- Seals the lid of a removable dust container, which works under up to 400 Pa of suction.
- Datum: centre of the container's opening, in plan.
- Container rim: flat, 105.1 × 67.1 mm outside with 8.6 mm corners. Opening 98.9 × 60.9 mm with 5.5 mm corners.
- Lid: flat underside of the same outline, held 1.4 mm above the rim when shut. A skirt of 98.3 × 60.3 mm dips into the opening.
- Two hand-worked clips hold the lid. The seal should push it up with less than 10 N.
- The owner opens it after most runs. The seal must stay on the lid and shake clean.
- Dust and hair, dry, room temperature.
- 100,000 each year.

The rim sets the plan: a closed ring 3.1 mm wide, flush with the outside of the rim and with the edge of the opening. It passes around the lid's skirt with 0.3 mm to spare, and the skirt keeps most of the dust off it.

The thickness is the real choice. A 2 mm foam in a 1.4 mm gap is squeezed by 30%, enough to follow a slightly warped rim. A soft foam presses with about 6 kPa at that squeeze. Over roughly 1,000 mm² this is 6 N, which two clips hold and a thumb overcomes. Suction pulls the lid down and helps the seal.

It is die cut in one piece from self-adhesive sheet, so there is no joint to leak, and it is stuck to the lid.

The model, in CadQuery:

```python
"""Cover gasket. The centre of the container's opening lies at x = 0, y = -16, not at the origin."""

from math import radians, tan
import cadquery as cq

THIN = 1.4
DRAFT = 1
FLOOR_Z = 8.8
BIN_X = 50
BIN_Y0 = -47
BIN_Y1 = 15
BIN_R = 6
BIN_Z1 = 58
BIN_FLARE = (BIN_Z1 - FLOOR_Z) * tan(radians(DRAFT))
FLANGE = BIN_FLARE + 1.7
GASKET_T = 2


def bin_pad(grow=0):
    return (
        cq.Workplane("XY", origin=(0, (BIN_Y0 + BIN_Y1) / 2, 0))
        .rect(2 * BIN_X + 2 * grow, BIN_Y1 - BIN_Y0 + 2 * grow)
        .extrude(GASKET_T)
        .edges("|Z")
        .fillet(BIN_R + grow)
    )


result = bin_pad(FLANGE).cut(bin_pad(BIN_FLARE - THIN))
```
